Inside the splash tub of a wafer grinder, a small shelf hangs on the tub's side wall and carries a rinse pipe. Operators will lean on it when they load wafers. This part props the shelf up from the tub's floor.

- Height from the tub's floor to the shelf's underside: 232.5 mm. The floor lies on a steel deck.
- The prop stands 73 mm from the wall. The shelf reaches 195 mm out and is 294 mm long.
- The wall is 1.52 mm stainless sheet.
- Load: a hand on the shelf's free edge, taken as 250 N.
- The arm of a measuring head comes within 32 mm of the prop's axis.
- Constant spray of deionised water and silicon slurry, hosed down daily.
- One for each machine, 40 a year.

Without a prop, 250 N at 195 mm would put 49 N m into the wall. Along 294 mm of 1.52 mm sheet that is about 430 MPa, and the wall would stay bent.

The leg is a piece of 304 stainless tube, 12.7 mm outside with a 3 mm wall, sawn square to 232.5 mm and welded under the shelf. It isn't fixed to the floor, so the shelf lifts out with its leg and the floor needs no hole.

Standing 73 mm from the wall, it carries 250 × 195 / 73 = 670 N when the hand is on the free edge. On 91 mm² that is 7 MPa, in the tube and on the floor under it, which the deck supports. Buckling is far off at this length.

A round leg has no ledges to hold slurry, and at 6.35 mm radius it stays well clear of the measuring head and its arm.

CAD program (build123d, mm):

```python
"""Shelf leg. Takes the weight of a hand on the shelf, which would bend the tub's wall"""

from build123d import *

STAINLESS = 1.52
BRACKET = 3.04
HALF_INCH = 12.7
BRACKET_R = 4
WAIST_Z = 825
TUB_TOP = 1055
SHELF_Z = TUB_TOP + BRACKET_R + BRACKET
RINSE_WALL = 3
TUB_FLOOR = WAIST_Z + STAINLESS


def outline(points, r=0):
    with BuildSketch() as sketch:
        Polygon(*points, align=None)
        if r:
            fillet(sketch.vertices(), r)
    return sketch.sketch


def turned(profile, mode=Mode.ADD):
    """A closed profile of (radius, z), revolved about z."""
    revolve(Plane.XZ * outline(profile), Axis.Z, mode=mode)


def ring(outer, inner, z0, z1, mode=Mode.ADD):
    turned([(inner / 2, z0), (outer / 2, z0), (outer / 2, z1), (inner / 2, z1)], mode)


outer = HALF_INCH
inner = HALF_INCH - 2 * RINSE_WALL
height = SHELF_Z - BRACKET - TUB_FLOOR

with BuildPart() as p:
    ring(outer, inner, 0, height)

result = p.part
```
